Behind the suction slot of a floor robot, something soft must stop the dust that the slot would otherwise pass over. It sits in the underside of a dust drawer. Heights are from the floor, widths from the middle of the slot.

1. The slot is 44 mm wide. The lip should sweep at least 60 mm.
2. The drawer's underside is at 5 mm. It has a groove for the lip, 42 mm long, 1.2 mm wide and 3 mm deep.
3. The drawer slides out rearward between two rails, 48 mm apart, whose undersides are also at 5 mm. The lip travels with it and must pass beneath them.
4. It must not rub on a flat floor, as the drive has little force to spare, and it must give way to crumbs.
5. It stays in by itself and can be replaced.
6. Number needed: 100,000 a year.

A flat strip with a tongue does all of this, so I cut it from 1.5 mm soft rubber sheet with a steel-rule die. No mould is needed.

The tongue is 42 mm long and fills the groove to its full depth. The sheet is 0.3 mm thicker than the groove is wide, and that squeeze holds it without glue.

Below the drawer the lip widens to 64 mm, 10 mm beyond the slot on each side. That is wider than the gap between the rails, so the wide part stops at 4.6 mm height and passes 0.4 mm under them. The lower edge hangs 0.5 mm above the floor: clear of a flat floor, but low enough to catch dust and hair. All corners are rounded by 0.5 mm.

The part in CadQuery (millimetres):

```python
"""Floor lip. A soft lip behind the floor slot.

Drawn lying flat: y is the height from the floor, and z the sheet's thickness.
"""

import cadquery as cq

BELLY = 5
PLAY = 0.4
WIPER_W = 64
WIPER_T = 1.5
WIPER_Z = 0.5
WIPER_TONGUE = 42

WIPER_OUTLINE = [(s * x, y) for s, way in ((1, 1), (-1, -1)) for x, y in
                 [(WIPER_W / 2, WIPER_Z), (WIPER_W / 2, BELLY - PLAY), (WIPER_TONGUE / 2, BELLY - PLAY), (WIPER_TONGUE / 2, BELLY + 3)][::way]]

result = (
    cq.Workplane("XY")
    .polyline(WIPER_OUTLINE)
    .close()
    .extrude(WIPER_T)
    .edges("|Z")
    .fillet(0.5)
)
```
